A robot's wrist joint has a frameless motor. Its wound stator needs a shell that fixes it in the joint's housing and holds the rotor's rear bearing. Heights are from the housing's mounting face.

- Housing: a 72.5 mm recess, and twelve M3 × 30 screws on a 64 mm circle that go on into the gear.
- Stator: 52 mm diameter, bonded in, its core from 7 to 29 mm. The winding's rear end, 48 mm across, reaches 33 mm.
- Rear bearing: 20 × 32 × 7 mm, from 35 to 42 mm. It slides, pushed forward by a 0.6 mm wave washer behind it.
- On the rear end, at 44 mm: a brake of 55 mm diameter, with three M3 screws on a 46 mm circle, 1.2 N m.
- Six motor wires come out sideways behind the core.
- The stator's heat must leave through the shell. 900 a year.

Stator, rear bearing and mounting flange must all run true, so the shell is turned in one piece from 6061 hollow bar. The alloy also leads the winding's heat to the housing.

The stator's bore is 52 mm with a 2.5 mm wall round it. At 29 mm it steps down to 50: that shoulder stops the core, and still lets the 48 mm winding pass. The end wall begins at 34 mm, 1 mm clear of the winding.

The bearing's seat has 32.03 mm, so the ring can slide. Behind it a 27 mm lip backs up the wave washer.

The flange is 4 mm thick and fits the recess with 0.08 mm of play. Its twelve 3.4 mm holes take the long screws.

The end wall is 10 mm thick, ample for the brake's three M3 threads. A slot 6 mm wide, milled through rim and end wall, lets the wires out between two of them.

The model, in CadQuery:

```python
"""Wrist motor can. Its z counts from the face of the link that the joint drives: the housing's mounting face is at z = 41, the rear end at z = 85."""

import cadquery as cq

CLEAR = {3: 3.4}
HEAD = {3: 5.5}
PILOT_PLAY = 0.08
GLUE_PLAY = 0.06
LEAD = 0.5  # lead-in chamfer

seat = 41
stack_top = 70
can_floor, can_top = 75, 85
bearing_d, bearing_wide = 32, 7
rear_bearing = 76
brake_m = 3
post_circle = 46
notch = 6
WAVE_WASHER = 0.6
BRAKE_SCREW_ANGLE = 0
NOTCH_ANGLE = 90
can_circle, can_count, can_m = 64, 12, 3
can_flange = 4
can_d = 57
stator = 52

# half section, as (radius, z)
bore_r = stator / 2
flange_r = (can_circle + HEAD[can_m] + 3 - PILOT_PLAY) / 2
flange_top = seat + can_flange
can_r = can_d / 2
bearing_r = (bearing_d + GLUE_PLAY / 2) / 2
lip_r = (bearing_d - 5) / 2
lip = rear_bearing + bearing_wide + WAVE_WASHER

can = (
    cq.Workplane("XZ")
    .polyline([
        (bore_r, seat + LEAD), (bore_r + LEAD, seat),
        (flange_r - LEAD, seat), (flange_r, seat + LEAD),
        (flange_r, flange_top - LEAD), (flange_r - LEAD, flange_top),
        (can_r, flange_top),
        (can_r, can_top - LEAD), (can_r - LEAD, can_top),
        (lip_r, can_top), (lip_r, lip),
        (bearing_r, lip),
        (bearing_r, can_floor + LEAD), (bearing_r + LEAD, can_floor),
        (bore_r - 1, can_floor), (bore_r - 1, stack_top),
        (bore_r, stack_top),
    ])
    .close()
    .revolve(360, (0, 0, 0), (0, 1, 0))
)

can_screws = (
    cq.Workplane("XY", origin=(0, 0, seat))
    .polarArray(can_circle / 2, 180 / can_count, 360, can_count)
    .circle(CLEAR[can_m] / 2)
    .extrude(can_flange)
)
brake_screws = (
    cq.Workplane("XY", origin=(0, 0, can_floor))
    .polarArray(post_circle / 2, BRAKE_SCREW_ANGLE, 360, 3)
    .circle(brake_m / 2)
    .extrude(can_top - can_floor)
)
wire_notch = (
    cq.Workplane("XY", origin=(0, 0, stack_top + 2))
    .center(can_r, 0)
    .slot2D(2 * notch + 6, notch)
    .extrude(can_top - stack_top - 2)
    .rotate((0, 0, 0), (0, 0, 1), NOTCH_ANGLE)
)

result = can.cut(can_screws).cut(brake_screws).cut(wire_notch)
```
